- One of two stub shafts on which a robot's upper arm turns in the fork of the lower arm. 1,000 a year.
- Distances run outward from the fork's middle plane. The ear lies from 70 to 105 mm, with an 80 mm H7 bore; the part is pressed in from outside.
- It carries a taper roller bearing, 60 × 95 × 23, whose inner ring lies from 31 to 54 with its back outward.
- A spacer with a 60.2 mm bore stands between this inner ring and the opposite one, and takes the bolt's force past the rollers. The part's tip may reach into it.
- A seal for a 75 mm shaft runs from 56 to 66.
- A ring nut M75 × 2, 13 mm thick, bears on the ear's outer face.
- An M16 bolt along the axis draws this part toward the opposite one; its head is on this side, under a cap.
- Load: 28 kN sideways at the bearing. Grease inside, splashing water outside.

Everything goes in from outside, so the diameters grow outward: 60 for the bearing, 75 for the seal, 80 for the ear. The seal's track then passes the ear's bore untouched. Beyond the ear's seat the part drops to 75 again for the ring nut's thread.

The bearing's middle stands 27.5 mm from the ear. 28 kN there gives 770 N m, and 19 MPa in the 75 mm section, so strength isn't the problem; a tight seat is. The 80 mm step is 0.06 mm over size and 30 mm long, and the shoulder behind the bearing presses the inner ring home when the bolt is drawn up.

The bolt's head sits 29 mm deep in a 44 mm bore, clear of the cap, and its shank runs through a 17.5 mm hole.

I turn it from 42CrMo4: bearing seat and press fit in the first chucking, so that they run true, and the thread in the second. Black oxide is enough under grease and cap. The 4 mm of track between seal and ear lie under neither, so that gap is packed with water-resistant grease at assembly and again at each service.

The model, in build123d:

```python
"""Far journal. Z = 0 is the fork's middle plane, and outward is -Z: the part runs from -25 to -119."""

import math
from collections import namedtuple
from build123d import *

LEAD_IN = 0.6
SLIP = 0.03
BEARING_PRESS = 0.02  # shafts m5, housings N7
JOURNAL_PRESS = 0.06  # s6, the elbow's journals in the fork
PITCH = {3: 0.5, 4: 0.7, 5: 0.8, 6: 1, 8: 1.25, 10: 1.5, 12: 1.75, 14: 2, 16: 2, 24: 3}
CLEAR = {3: 3.4, 4: 4.5, 5: 5.5, 6: 6.6, 8: 9, 10: 11, 12: 13.5, 16: 17.5, 24: 28}
TAP_DRILL = {3: 2.5, 4: 3.3, 5: 4.2, 6: 5, 8: 6.8, 10: 8.5, 12: 10.2, 16: 14, 24: 21}
UP = (0, 0, 1)
Ring = namedtuple("Ring", "bore d width")
B32012 = Ring(60, 95, 23)
SEAL_75 = Ring(75, 95, 10)
KM15 = Ring(75, 98, 13)
JOURNAL_D = 80
SEAL_LEAD = 3  # the cone that opens a seal's lip: its length, and its rise on the diameter
SEAT_LEAD = 1.5  # the chamfer over which cups and seals are pressed in
ELBOW_SHOULDER = 31
FORK_IN = 70
FORK_OUT = 105


def turned(profile):
    """A solid of revolution about Z, from (diameter, z) corners."""
    with BuildPart() as piece:
        with BuildSketch(Plane.XZ):
            Polygon(*[(d / 2, z) for d, z in profile], align=None)
        revolve(axis=Axis.Z)
    return piece.part


def tube(d, z0, z1, bore=0):
    return turned([(bore, z0), (d, z0), (d, z1), (bore, z1)])


Cut = namedtuple("Cut", "kind name at out d depth rough fine", defaults=(0, 0))


def drilled_depth(cut):
    """How deep a drill's full diameter goes."""
    return cut.depth + (3 * PITCH[cut.d] if cut.kind == "tap" else 0.5 if cut.kind == "ream" else 0)


def drill_size(cut):
    if cut.kind == "tap":
        return round(cut.d - cut.fine + 0.01, 1) if cut.fine else TAP_DRILL[cut.d]
    return cut.d - (0.2 if cut.d < 13 else 0.5) if cut.kind == "ream" else cut.d


def lead_in_of(cut):
    return SEAT_LEAD if cut.name == "bearing seat" else LEAD_IN


def cutters(cuts):
    """The metal that machined features take away."""
    shapes = []
    for cut in cuts:
        d, deep, drill = cut.d, drilled_depth(cut), drill_size(cut)
        mouth = [(d + 2 * lead_in_of(cut), 0), (d, -lead_in_of(cut))] if cut.kind in ("seat", "ream") else [(d, 0)]
        if cut.kind == "face":
            shape = tube(d, 0, cut.depth)
        elif cut.kind in ("seat", "pocket"):
            shape = turned([(0, 0), *mouth, (d, -deep), (0, -deep)])
        else:
            step = [(d, -cut.depth), (drill, -cut.depth)] if drill < d else []
            shape = turned([(0, 0), *mouth, *step, (drill, -deep), (0, -deep - 0.3 * drill)])
        shapes.append(Plane(cut.at, z_dir=cut.out) * shape)
    return shapes


def seat(bearing):
    return bearing.bore + BEARING_PRESS


Turning = namedtuple("Turning", "outside front back cuts threads grooves", defaults=((), (), (), (), ()))


def shaft(*steps):
    """The outline of steps (diameter, from, to) that grow from the first end on, each with its lead-in."""
    points = []
    for d, a, b in steps:
        points += [(d - 2 * LEAD_IN, a), (d, a + math.copysign(LEAD_IN, b - a)), (d, b)]
    d, a, b = steps[-1]
    return points[:-1] + [(d, b - math.copysign(LEAD_IN, b - a)), (d - 2 * LEAD_IN, b)]


def last_step(d, a, b):
    """A step with its lead-in at the far end."""
    return [(d, a), *shaft((d, a, b))[2:]]


def bore(d, a, b):
    return [(d + 2 * LEAD_IN, a), (d, a + math.copysign(LEAD_IN, b - a)), (d, b)]


def seal_track(seal, a, b):
    """The step that a lip runs on; it enters the seal at a."""
    d = seal.bore - SLIP
    return [(d - SEAL_LEAD, a), (d, a + math.copysign(SEAL_LEAD, b - a)), (d, b)]


ELBOW_BACK, JOURNAL_END, TIE_BOLT_SEAT = ELBOW_SHOULDER + B32012.width, FORK_OUT + KM15.width + 1, -90
JOURNAL_TIP, JOURNAL_THREAD, JOURNAL_RUN_OUT = ELBOW_SHOULDER - 6, FORK_OUT - 2, FORK_OUT - 5
JOURNAL = [(B32012.bore - 5, JOURNAL_TIP), (seat(B32012), JOURNAL_TIP + 4), (seat(B32012), ELBOW_BACK), *seal_track(SEAL_75, ELBOW_BACK, FORK_IN),
           *shaft((JOURNAL_D + JOURNAL_PRESS, FORK_IN, JOURNAL_RUN_OUT))]
FAR_JOURNAL = Turning([(d, -z) for d, z in JOURNAL] + last_step(KM15.bore - SLIP, -JOURNAL_RUN_OUT, -JOURNAL_END), (), bore(44, -JOURNAL_END, TIE_BOLT_SEAT),
                      [Cut("hole", "tie bolt", (0, 0, -JOURNAL_TIP), UP, CLEAR[16], 2 - TIE_BOLT_SEAT - JOURNAL_TIP)], [(KM15.bore, 2, -JOURNAL_END, -JOURNAL_THREAD)])
spec = FAR_JOURNAL

on_axis = lambda points: turned([(0, points[0][1]), *points, (0, points[-1][1])])
with BuildPart() as piece:
    add(on_axis(spec.outside))
    if hollows := [on_axis(points) for points in (spec.front, spec.back) if points] + cutters(spec.cuts):
        add(hollows, mode=Mode.SUBTRACT)
    for d, a, b in spec.grooves:
        add(tube(2 * d, a, b, d), mode=Mode.SUBTRACT)

result = piece.part
```
